A robot's vertical shaft has a stop at its top end. On the way down that stop must land on something that stands still, since the ball screw nut beneath it spins and would lock against it. Design the support for the rubber buffer over that nut.

Heights are from the top of the nut's fixed flange, which is 86 mm across, with six M5 screws on a 75 mm circle, the first at 30°. The spinning nut is 52 mm across up to 6 mm and 48 mm up to 23 mm. The shaft is 25 mm. The buffer, a ring of 27 x 46 mm, must sit at 27 mm. From 15 mm upward a plastic sleeve of 56 mm bore surrounds it all. If the shaft falls with its load, we estimate up to 50 kN. 500 a year.

The support has to bridge a spinning nut with very little room, and survive a crash. I make it a cup, turned from 42CrMo4 and drilled, then hardened and tempered to 40 HRC.

It clears the nut by 1 mm with a 54 mm bore up to 7 mm and with the roof's underside at 24 mm, and by 0.5 mm with a 49 mm bore between them. The 5.5 mm screw holes let the cup sit up to 0.25 mm off centre, so it still stays clear. The roof is 3 mm thick and has a 27 mm hole for the shaft. Outside, the cup is 55 mm across from 10 mm upward, which leaves 0.5 mm to the sleeve.

The smallest section of the wall, between 49 and 55 mm, has 490 mm² and sees 102 MPa at 50 kN. The roof is the weak spot, since its sag bends the wall just below it. A 2 mm wall, with 1 mm of room on both sides, would be bent to some 2000 MPa, and at 40 HRC this steel yields at about 1100 MPa. The roof would then sink through about its whole 1 mm gap, and could touch the nut. So the wall is 3 mm thick, like the roof. Where they meet, I estimate a bending moment of 2000 N mm on each mm of the circumference, and 3 mm of this steel folds only at 1100 x 3² / 4 = 2475 N mm. Its skin yields a little there, and the roof gives about 0.4 mm of its gap, which is still to be tested. A 6 mm roof would be stiffer, but would lift the buffer to 30 mm. Inside corners have a 1 mm radius against cracking.

The 3 mm foot shares the nut flange's own six screws, so no further threads are needed.

The model, in CadQuery:

```python
"""Buffer seat. A hardened and tempered cup over the screw nut, on the flange of its ring.
The buffer stands still on it, so the quill can't lock there like a jam nut"""

import cadquery as cq

QUILL_D = 25
NUT_FLANGE_D = 86
NUT_FLANGE_H = 8
NUT_PCD = 75

SCREW_NUT_Z = (-27, 31)
CUP_FOOT = 3
CUP_ROOF = 3
CUP_GAP = 1
CUP_COVE = 1
CUP_H = SCREW_NUT_Z[1] + CUP_GAP + CUP_ROOF - NUT_FLANGE_H

# The wall under the roof is 3 thick: at 2, the roof's sag would fold it in a crash
seat = (
    cq.Workplane("XZ")
    .moveTo(NUT_FLANGE_D / 2 - 0.3, 0)
    .lineTo(NUT_FLANGE_D / 2, 0.3)
    .lineTo(NUT_FLANGE_D / 2, CUP_FOOT)
    .lineTo(30 + CUP_COVE, CUP_FOOT)
    .tangentArcPoint((-CUP_COVE, CUP_COVE))
    .lineTo(30, 10)
    .lineTo(27.5 + CUP_COVE, 10)
    .tangentArcPoint((-CUP_COVE, CUP_COVE))
    .lineTo(27.5, CUP_H - 0.5)
    .lineTo(27, CUP_H)
    .lineTo(QUILL_D / 2 + 1, CUP_H)
    .lineTo(QUILL_D / 2 + 1, CUP_H - CUP_ROOF)
    .lineTo(24.5 - CUP_COVE, CUP_H - CUP_ROOF)
    .tangentArcPoint((CUP_COVE, -CUP_COVE))
    .lineTo(24.5, 7)
    .lineTo(27 - CUP_COVE, 7)
    .tangentArcPoint((CUP_COVE, -CUP_COVE))
    .lineTo(27, 0)
    .close()
    .revolve(360, (0, 0), (0, 1))
)

holes = (
    cq.Workplane("XY")
    .polarArray(NUT_PCD / 2, 30, 360, 6)
    .circle(5.5 / 2)
    .extrude(CUP_FOOT)
)

result = seat.cut(holes)
```
